A 1 mm thick brass wheel in a servo gearbox needs a pinion fixed to it, to pass 0.042 N m at stall to the next stage while turning at up to 4,750 rpm. Both run on a fixed hardened pin of 2.005 mm. From the wheel's underside as zero, the wheel fills 0 to 1.0 mm and has a 2.75 mm hole. The driven wheel has 46 teeth, module 0.3, 20 degree pressure angle, profile shift -0.2, on 8.6 mm centres; its face lies from 1.35 to 2.55 mm and may lift 0.15. A slower gear on the same pin stands on top of this pinion at 2.9 mm. The reduction is 46 to 11. Greased, 20,000 a year.

The tooth force is 0.042 / 0.00165 = 25 N on an 11-tooth pinion, each of whose teeth works about four times as often as the driven wheel's. I make it in 16MnCr5, hobbed, case-hardened and ground on the stub.

A profile shift of +0.45 does two jobs. It suits the 8.6 mm centres, and it lifts the root circle to 2.82 mm, just above the 2.78 mm stub. The stub is therefore a full cylinder that presses into the 2.75 mm hole, with 0.37 mm of wall over the bore. Its end tapers to start the press.

The full teeth run from 1.0 to 2.8 mm and cover the driven wheel even when it lifts. A nose 2.7 mm across and 0.1 mm high carries the gear above, so the toothed ends don't rub. The bore is 2.03 mm, reamed before hardening.

CAD program (CadQuery, mm):

```python
"""First pinion, drawn the other way up from the brief: its nose stands on z = 0, and the wheel's underside is at z = 2.9."""

import math
import cadquery as cq

PINION_1 = (0.3, 11, 0.45)
PRESSURE_ANGLE = 20
PINION_THINNING = 0.01
FACE_1 = 1
FACE_2 = 1.2
PRESS_1 = 0.03
STUB_1 = (2.75 + PRESS_1, 2.75, 2.7)
LEAD_IN = 0.3
LEAD_SLOPE = 15
BORE_BREAK = 0.15
RUNNING_BORE = 2.03  # too fine to be honed here, it is reamed to size before a mild gas quench
PIN_FLANGE = (6, 0.3)
FLOOR_Z = 16.2
END_PLAY, COLLAR, NOSE = 0.15, 0.2, 0.1
FACE_GAP = END_PLAY + COLLAR
WHEEL_1_Z = FLOOR_Z + PIN_FLANGE[1]
WHEEL_2_Z = WHEEL_1_Z + FACE_1 + FACE_GAP
WHEEL_4_Z = WHEEL_2_Z + FACE_2 + FACE_GAP


def tan(degrees):
    return math.tan(math.radians(degrees))


def polar(radius, degrees):
    return radius * math.cos(math.radians(degrees)), radius * math.sin(math.radians(degrees))


def tip_d(gear):
    module, teeth, shift = gear
    return module * (teeth + 2 + 2 * shift)


def root_d(gear):
    module, teeth, shift = gear
    return module * (teeth - 2.5 + 2 * shift)


def base_d(gear):
    return gear[0] * gear[1] * math.cos(math.radians(PRESSURE_ANGLE))


def half_tooth(gear, radius, thinning):
    """Half the angle that a tooth takes up at this radius."""
    module, teeth, shift = gear
    involute = lambda angle: math.tan(angle) - angle
    at_pitch = (math.pi / 2 + 2 * shift * tan(PRESSURE_ANGLE) - thinning / module) / teeth
    return math.degrees(at_pitch + involute(math.radians(PRESSURE_ANGLE)) - involute(math.acos(min(base_d(gear) / 2 / radius, 1))))


def gear_outline(gear, thinning, z):
    """Involute teeth with round roots, one tooth on +x."""
    module, teeth, _ = gear
    tip, root, pitch = tip_d(gear) / 2, root_d(gear) / 2, 360 / teeth
    foot = max(base_d(gear) / 2, root + 0.3 * module)
    flank = [(r, half_tooth(gear, r, thinning)) for r in (foot + (tip - foot) * k / 4 for k in range(5))]
    outline = cq.Workplane("XY", origin=(0, 0, z)).moveTo(*polar(foot, -flank[0][1]))
    for at in (k * pitch for k in range(teeth)):
        rising, falling = [polar(r, at - a) for r, a in flank], [polar(r, at + a) for r, a in flank[::-1]]
        outline = (
            outline.spline(rising[1:], includeCurrent=True)
            .threePointArc(polar(tip, at), falling[0])
            .spline(falling[1:], includeCurrent=True)
            .threePointArc(polar(root, at + pitch / 2), polar(foot, at + pitch - flank[0][1]))
        )
    return outline.close()


PINION_1_L = (NOSE, WHEEL_4_Z - NOSE - WHEEL_1_Z - FACE_1, FACE_1)

nose, teeth, seat = PINION_1_L
length = sum(PINION_1_L)
radius = STUB_1[0] / 2

# Nose, core and stub, with the lead-in at the stub's end
core = (
    cq.Workplane("XZ")
    .polyline([
        (0, 0),
        (STUB_1[2] / 2, 0),
        (STUB_1[2] / 2, nose),
        (radius, nose),
        (radius, length - LEAD_IN),
        (radius - LEAD_IN * tan(LEAD_SLOPE), length),
        (0, length),
    ])
    .close()
    .revolve(360, (0, 0, 0), (0, 1, 0))
)

result = (
    core.union(gear_outline(PINION_1, PINION_THINNING, nose).extrude(teeth))
    .faces(">Z")
    .workplane()
    .hole(RUNNING_BORE)
    .faces("<Z or >Z")
    .edges(cq.selectors.RadiusNthSelector(0))
    .chamfer(BORE_BREAK)
)
```
